The wheel turns a rubber track on a small skid-steered robot; 1,000 a year.

Datum: the axle, at the track's middle, outward positive.

- **Shaft:** 3 mm steel, 2.5 mm over its flat, from the gearbox bush at −3.9 to its end at 4.8. Stall torque 0.155 N m, either way. The wheel is pushed on by hand tools and has no other fastening.
- **Track:** silicone, 14.6 mm wide, running at 17.5 mm radius. Two rows of inner teeth lie from 0.9 to 5.5 mm on each side of the middle. They are 30° apart, one row half a pitch ahead. A tooth is 3.1 mm high, 4.6 mm wide at its base and 1.8 mm at its tip.
- **Room:** from −8.5 to 7.3. The motor housing fills the space within 10.2 mm of the axle, inward of −4.5.

The track must not walk off in skid turns.

Skid turns push the track sideways, so the wheel needs a guide as well as teeth. A central web 1.4 mm thick runs in the 1.8 mm gap between the tooth rows, with 0.2 mm to spare on each side.

Twelve lugs stand on each side of the web, staggered like the track. Each is 4 mm wide, which leaves 5.2 mm at the rim for a 4.6 mm tooth. At stall one lug could see 155 / 17.5 = 8.9 N, or about 3 MPa at its root. Bevels of 1.2 mm on the lug ends help the belt on.

White ABS, injection moulded, gives these shapes in one shot; the round walls lean slightly for release. The hub is 8.5 mm long, with a D-bore 0.06 mm undersize. The flat carries the torque. A radial slit opposite it lets the hub spring, so the press fit tolerates small errors. The hub stops 0.2 mm short of the bush.

The model, in build123d:

```python
"""Drive sprocket."""

import functools
import math
from build123d import *

DRAFT = 0.6
LEAD_IN = 0.4
SPROCKET_R = 17.5
LUGS, LUG_W, LUG_OUT, LUG_IN, LUG_BEVEL = 12, 4, 4.4, 4.2, 1.2
WEB_T = 1.4
RIM_R, RIM_BORE_R, RIM_H = 13.8, 12, 6.6
CROWN_R, CROWN_T, CROWN_H, PRONG_R, PRONG_H = 11.5, 1.5, 3, 14, 6.9
LEAN = 0.1  # the draft of the sprockets' round walls
DISH = (1.5, 3)  # the two faces of the sprocket's centre
DRIVE_HUB_R, DRIVE_HUB = 4, (-3.7, 4.8)
SLIT_W, SLIT_L = 1, 8
SHAFT_PRESS = 0.06  # the flat carries the torque, and the slit hub takes up the tolerance
SHAFT_D = 3
SHAFT_FLAT = 2.5
LOW = (Align.CENTER, Align.CENTER, Align.MIN)


def level(z):
    return Plane.XY.offset(z)


def about(middle, size):
    return middle - size / 2, middle + size / 2


def patch(xs, ys, mode=Mode.ADD, r=0):
    """A rectangle between two values on each axis of a sketch."""
    size = [abs(b - a) for a, b in (xs, ys)]
    with Locations((sum(xs) / 2, sum(ys) / 2)):
        RectangleRounded(*size, r, mode=mode) if r else Rectangle(*size, mode=mode)


def outline(points, mode=Mode.ADD):
    """A polygon of a sketch, whichever way round its corners are listed."""
    area = sum(a[0] * b[1] - b[0] * a[1] for a, b in zip(points, [*points[1:], points[0]]))
    Polygon(*(points if area > 0 else points[::-1]), align=None, mode=mode)


def turned(points):
    """The (r, z) section of a round piece."""
    with BuildSketch(Plane.XZ) as section:
        outline(points)
    return section.sketch


@functools.cache
def sprocket_wheel():
    """Web, rim and crown, with two staggered rows of lugs."""
    web = WEB_T / 2
    with BuildPart() as lugs:
        for way, height, start in ((1, LUG_OUT, 180 / LUGS), (-1, PRONG_H, 0)):
            with BuildSketch(level(way * web)):
                with PolarLocations((CROWN_R + SPROCKET_R) / 2, 1, start):
                    Rectangle(SPROCKET_R - CROWN_R + 1, LUG_W)
            extrude(amount=way * height, taper=1)
        revolve(turned([(RIM_BORE_R + 1, LUG_OUT), (SPROCKET_R - LUG_BEVEL, LUG_OUT), (SPROCKET_R - LEAN / 2, LUG_OUT - LUG_BEVEL), (SPROCKET_R, web),
                        (SPROCKET_R, -web), (SPROCKET_R - LEAN / 2, -LUG_IN + LUG_BEVEL), (SPROCKET_R - LUG_BEVEL, -LUG_IN), (PRONG_R, -LUG_IN),
                        (PRONG_R - LEAN, -PRONG_H), (CROWN_R + 3 * LEAN, -PRONG_H), (CROWN_R + 2 * LEAN, -web), (RIM_BORE_R + 1, -web)]), mode=Mode.INTERSECT)
    with BuildPart() as wheel:
        revolve(turned([(0, DISH[1]), (RIM_BORE_R, DISH[1]), (RIM_BORE_R + LEAN, RIM_H - 0.3), (RIM_BORE_R + 0.4, RIM_H), (RIM_R - 0.4, RIM_H),
                        (RIM_R - LEAN, RIM_H - 0.3), (RIM_R, web), (SPROCKET_R, web), (SPROCKET_R, -web), (CROWN_R + CROWN_T, -web),
                        (CROWN_R + CROWN_T - LEAN, -CROWN_H), (CROWN_R + LEAN, -CROWN_H), (CROWN_R, DISH[0]), (0, DISH[0])]))
        with PolarLocations(0, LUGS):
            add(lugs.part)
    return wheel.part


def hub(r, ends):
    return turned([(0, ends[1]), (r - LEAN, ends[1]), (r, DISH[1]), (r, DISH[0]), (r - LEAN, ends[0]), (0, ends[0])])


def d_section(d, flat):
    with BuildSketch() as section:
        Circle(d / 2)
        patch((flat - d / 2, d), (-d, d), Mode.SUBTRACT)
    return section.sketch


bore = SHAFT_D - SHAFT_PRESS
with BuildPart() as wheel:
    add(sprocket_wheel())
    revolve(hub(DRIVE_HUB_R, DRIVE_HUB))
    # press fit on the gearmotor's 3 mm D-shaft
    extrude(d_section(bore, SHAFT_FLAT - SHAFT_PRESS), amount=RIM_H, both=True, mode=Mode.SUBTRACT)
    with Locations((0, 0, DRIVE_HUB[0])):
        Cone(bore / 2 + LEAD_IN, bore / 2 - 0.6, LEAD_IN + 0.6, align=LOW, mode=Mode.SUBTRACT)
    # the slit lets the hub spring
    for end, way in zip(DRIVE_HUB, (1, -1)):
        reach = abs(end - sum(DISH) / 2)
        with BuildSketch(level(end)):
            patch((-SLIT_L, 0), about(0, SLIT_W + 2 * reach * math.tan(math.radians(DRAFT))))
        extrude(amount=way * reach, taper=DRAFT, mode=Mode.SUBTRACT)

result = wheel.part
```
